A layer of empty bottles stands on a sliding plate. As the plate runs back, a bar dropped in behind the layer must hold the bottles in place. Design that bar.

Datum: the rear edge of the layer, the plate's top and the cell's middle. The bar's front face belongs exactly on that edge. Parts in front end 5 mm before it, and fixed guides begin 25 mm behind it. Two arms carry the bar. With the bar down, their undersides are 63 mm above the plate, and they reach in to 701 mm either side of the middle. Cylinders, whose screw heads reach in to 748 mm, stand from 753 mm outward. They lift the bar 150 mm, and bottles up to 165 mm tall must then pass below. The layer weighs up to 36 kg and drags with a friction of about 0.3. Surfaces touching bottles must not rust. One per cell, 12 a year.

Only 30 mm of length is free between the neighbours, and the bar must not bow when the layer leans on it. A stock stainless 304 tube, 20 x 40 x 2 mm and set on edge, fits with 5 mm left on either side. It needs no coating where bottles rub.

The layer pushes with 36 × 9.81 × 0.3 = 106 N. Over the 1,402 mm between the arms the tube bends by 5 × 106 × 1,402³ / (384 × 193,000 × 14,379) = 1.4 mm, at 13 MPa. That keeps the row straight.

With its top against the arms, the 40 mm height leaves 23 mm above the plate. Raised by 150 mm, it stands 173 mm above the plate and clears the tallest bottles by 8 mm.

It is sawn to 1,492 mm. Each end laps 45 mm under its arm, enough to weld, and stays about 7 mm inside the cylinders and 2 mm inside their screw heads.

The part in OpenSCAD (millimetres):

```openscad
// Stripper bar. It drops in behind the layer, its front face on the layer's rear edge, and holds it while the sliding plate runs back.
//
// x runs along the bar, y to the rear and z up. The origin is the bar's own middle: 10 behind the layer's rear edge and, with the bar down, 43 above the plate.

$fn = 96;

CORNER = 1.5; // outer corner radius of a box section, in walls
WALL = 1.2;
BAY_HALF = 850;
HEADER_TUBE = [50, 150, 2];
SILL_X = BAY_HALF - WALL - HEADER_TUBE[0] / 2;
SILL_FACE = SILL_X - HEADER_TUBE[0] / 2;
BORE_20_SECTION = [83, 36];
STRIPPER_TUBE = [20, 40, 2];
LIFTER_PAD = [10, 174, 70];
LIFTER_X = SILL_FACE - LIFTER_PAD[0] - BORE_20_SECTION[1] / 2;

module rounded_rectangle(w, h, r) {
    offset(r = r)
        square([w - 2 * r, h - 2 * r], center = true);
}

// A box section drawn in (y, z), centred along x.
module tube(section, size) {
    w = section[0];
    h = section[1];
    wall = section[2];
    rotate([90, 0, 90])
        linear_extrude(height = size, center = true)
            difference() {
                rounded_rectangle(w, h, CORNER * wall);
                rounded_rectangle(w - 2 * wall, h - 2 * wall, (CORNER - 1) * wall);
            }
}

tube(STRIPPER_TUBE, 2 * round(LIFTER_X - 25));
```
